This part joins a drone's lift motor to the end of its arm. The origin is where the motor's upright axis crosses the arm's; x points outward. The arm is a 35 ±0.1 mm tube that ends at x −19 and has a 3.2 mm hole in its underside at x −34. The motor's foot, 52 mm across, rests at z 22 with four M4 threads on a 42 mm circle, at 45° to x. Its shaft end and a 19 mm circlip reach 4 mm lower, and its leads come down around x 35 in a bundle up to 18 mm wide. The outer ring of the motor's lower bearing, 28 mm across, ends flush with the foot, and this part must keep it from sliding out. A circuit board hangs below from four M3 studs at (0, ±18) and (36, ±18). The surrounding shell leaves 32 mm to either side of the arm's axis. The motor lifts with 123 N and twists with 5 N m, in spray mist. Yearly need: 12,000.

One constant section can hold both the tube clamp and the motor's table, so the mount starts as an extruded 6061-T6 profile. It is sawn, bored to 35.15 mm and milled. Beyond x −19 the ring is cut away, which leaves a table 46 mm wide and 4 mm thick and gives access to the motor screws from below.

The clamp grips 30 mm of arm. A 1.6 mm slit and two M4 pinch screws in side ears close it, and the ears end at 30 mm, inside the shell. An M3 screw enters the arm's hole and stops the mount turning.

A 25 mm hole clears shaft and circlip, and its rim reaches 1.5 mm under the bearing's outer ring to keep it in; a 22 mm slot, open at the end, passes the leads. The table is weakest across the hole: half the thrust, 61.5 N, acts 14.9 mm ahead of it and gives about 23 MPa. Threads for the board's studs are cut in the table.

The part in build123d (millimetres):

```python
"""Motor mount."""

import math
from build123d import *

ARM_BORE = 35.15  # of the slit clamps, which take drawn and anodised tube of 35 +-0.1
ARM_END = -19  # along an arm, x is measured outward from the motor's axis
CLEAR = {2.5: 2.9, 3: 3.4, 4: 4.5, 5: 5.5}
SLIT = 1.6
FOOT_Z = 22
MOTOR_PCD = 42
LIP_D = 25
CLAMP_X, CLAMP_D, TABLE_END, TABLE_W, TABLE_T, TABLE_FORK = -49, 42, 42, 46, 4, (27, 22)
EAR_Y, EAR_Z, PINCH_Y, PINCH_X, LOCK_X = 30, (-6, 9), 25, (-42, -26), -34
TABLE_Z = FOOT_Z - TABLE_T
ESC_POSTS = [(0, -18), (0, 18), (36, -18), (36, 18)]


def cos(angle):
    return math.cos(math.radians(angle))


def sin(angle):
    return math.sin(math.radians(angle))


def tan(angle):
    return math.tan(math.radians(angle))


def polar(r, angles):
    return [(r * cos(a), r * sin(a)) for a in angles]


def outline(corners):
    """A closed wire in the XY plane through (x, y) or (x, y, corner radius)."""
    points, pieces = [Vector(*c[:2]) for c in corners], []
    for before, here, after, corner in zip(points[-1:] + points, points, points[1:] + points, corners):
        if len(corner) < 3 or not corner[2]:
            pieces.append((here, None, here))
            continue
        u, v = (before - here).normalized(), (after - here).normalized()
        half = u.get_angle(v) / 2
        a, b = (here + w * (corner[2] / tan(half)) for w in (u, v))
        pieces.append((a, Edge.make_three_point_arc(a, here + (u + v).normalized() * corner[2] * (1 / sin(half) - 1), b), b))
    edges = []
    for (_, arc, end), (start, _, _) in zip(pieces, pieces[1:] + pieces):
        edges += ([arc] if arc else []) + ([Edge.make_line(end, start)] if (end - start).length > 1e-6 else [])
    return Wire(edges)


def prism(corners, start, end, axis="Z"):
    """An outline drawn out along an axis; its corners are (x, y) for Z, (y, z) for X and (x, z) for Y."""
    plane, way = {"Z": (Plane.XY.offset(start), (0, 0, 1)), "X": (Plane.YZ.offset(start), (1, 0, 0)), "Y": (Plane.XZ.offset(-start), (0, 1, 0))}[axis]
    return Solid.extrude(plane * Face(outline(corners)), Vector(way) * (end - start))


def rod(d, start, end, d_end=None):
    """A cylinder, or a cone, from one point to another."""
    way = Vector(end) - Vector(start)
    plane = Plane(start, z_dir=way)
    return Solid.make_cone(d / 2, d_end / 2, way.length, plane) if d_end else Solid.make_cylinder(d / 2, way.length, plane)


def post(d, at, z0, z1, draft=0):
    """An upright pin that is d across at z0 and narrows toward z1 by the draft."""
    return rod(d, (*at, z0), (*at, z1), draft and d - 2 * abs(z1 - z0) * tan(draft))


def oblong(x0, x1, y0, y1, r=0, grow=0):
    r = r and r + grow
    return [(x0 - grow, y0 - grow, r), (x1 + grow, y0 - grow, r), (x1 + grow, y1 + grow, r), (x0 - grow, y1 + grow, r)]


def stack(*levels):
    """A solid with straight sides through outlines at heights: (z, corners), ..."""
    return Solid.make_loft([Pos(0, 0, z) * outline(corners) for z, corners in levels], ruled=True)


def block(x0, x1, y0, y1, z0, z1, r=0, draft=0):
    """A box with upright corners of radius r that narrows from z0 toward z1 by the draft."""
    if not draft:
        return prism(oblong(x0, x1, y0, y1, r), z0, z1)
    return stack((z0, oblong(x0, x1, y0, y1, r)), (z1, oblong(x0, x1, y0, y1, r, -abs(z1 - z0) * tan(draft))))


DIAGONALS = (45, 135, 225, 315)


def mount_section():
    """The extruded outline of a motor mount: a ring under the table, with the pinch ears at one side."""
    ring, table = CLAMP_D / 2, TABLE_W / 2
    return [(-ring, -ring, 17), (ring - 1, -ring, 14), (ring - 1, EAR_Z[0], 0.5), (EAR_Y, EAR_Z[0], 1), (EAR_Y, EAR_Z[1], 2), (ring - 1, EAR_Z[1], 1), (13, TABLE_Z - 2, 1),
            (13, TABLE_Z, 0.9), (table, TABLE_Z, 0.5), (table, FOOT_Z, 0.5), (-table, FOOT_Z, 0.5), (-table, TABLE_Z, 0.5), (-13, TABLE_Z, 0.9), (-13, TABLE_Z - 2, 1), (-ring, 8, 12)]


with BuildPart() as mount:
    with BuildSketch(Plane.YZ.offset(CLAMP_X)):
        add(Face(outline(mount_section())))
        Circle(ARM_BORE / 2, mode=Mode.SUBTRACT)
    extrude(amount=TABLE_END - CLAMP_X)
    chamfer(mount.faces().sort_by(Axis.X)[0].inner_wires()[0].edges(), 0.5)
    add(block(ARM_END, TABLE_END, -CLAMP_D, CLAMP_D, -CLAMP_D, TABLE_Z), mode=Mode.SUBTRACT)
    add(block(CLAMP_X, ARM_END, 0, CLAMP_D, -SLIT / 2, SLIT / 2), mode=Mode.SUBTRACT)
    with BuildSketch(Plane.XY.offset(TABLE_Z)):
        Circle(LIP_D / 2)
        add(Face(outline(oblong(TABLE_FORK[0], TABLE_END + 10, -TABLE_FORK[1] / 2, TABLE_FORK[1] / 2, 9))))
        with Locations(*polar(MOTOR_PCD / 2, DIAGONALS)):
            Circle(CLEAR[4] / 2)
        with Locations(*ESC_POSTS):
            Circle(1.5)
    extrude(amount=TABLE_T, mode=Mode.SUBTRACT)
    add([post(d, (x, PINCH_Y), 0, z) for x in PINCH_X for d, z in ((CLEAR[4], EAR_Z[0]), (4, EAR_Z[1]))], mode=Mode.SUBTRACT)
    add(post(3, (LOCK_X, 0), 0, -CLAMP_D), mode=Mode.SUBTRACT)

result = mount.part
```
